- A pivot bearing in the spring link between two robot rods. Two of them carry each steel stirrup on its pin.
- Pin: stainless, 4.02 mm in diameter, fixed in the rod's end fitting.
- Stirrup: two stainless legs 3 mm thick, 20 mm apart inside, each with a 6 mm eye. The bushes stay in the eyes.
- The end fitting, 14 mm across, stands between the legs and must stay centred without rubbing on steel.
- Outside, the pin's head or clip lies 3.5 mm from the leg's inner face.
- Motion: up to 42° each way in work, 48° at most.
- Load: 225 N per stirrup, about 360 N when a joint is pulled open; shared by two bushes.
- No grease over food; wet cleaning.
- 4,800 a year.

Dry running over food points to a plastic bearing, and acetal works against a stainless pin without grease. The pressure is bearable: counting only the 3 mm inside the leg, 112 N on 4 × 3 mm is 9.3 MPa, and 15 MPa when the joint opens.

The neck is 6.08 mm for a press fit in the 6 mm eye. Pressing takes about 0.1 mm from the 4.2 mm bore, which leaves 0.08 mm of play on the pin.

Between leg and fitting there are (20 − 14)/2 = 3 mm. A flange 2.7 mm thick and 9 mm across fills all but 0.3 mm, so it centres the fitting and stops the bush from passing through the eye. The neck is 3.2 mm long. It stands 0.2 mm proud of the leg, so the pin's head or clip meets plastic first. The bush is turned and parted from rod, with a chamfer to start it in the eye.

The model, in CadQuery:

```python
"""Stirrup bush."""

import cadquery as cq

PIN_D = 4
STIRRUP_T = 3
BUSH_D, BUSH_FLANGE_D, BUSH_FLANGE, BUSH_NECK = 6, 9, 2.7, STIRRUP_T + 0.2

BUSH_BORE, BUSH_GRIP = PIN_D + 0.2, 0.08  # the press takes 0.1 from the bore; the flange keeps the bush in


def bush_section():
    r = (BUSH_D + BUSH_GRIP) / 2
    return [(BUSH_BORE / 2, -BUSH_FLANGE), (BUSH_FLANGE_D / 2, -BUSH_FLANGE), (BUSH_FLANGE_D / 2, 0), (r, 0), (r, BUSH_NECK - 0.3), (r - 0.3, BUSH_NECK), (BUSH_BORE / 2, BUSH_NECK)]


bush = cq.Workplane("XZ").polyline(bush_section()).close().revolve(360, (0, 0), (0, 1))

result = bush
```
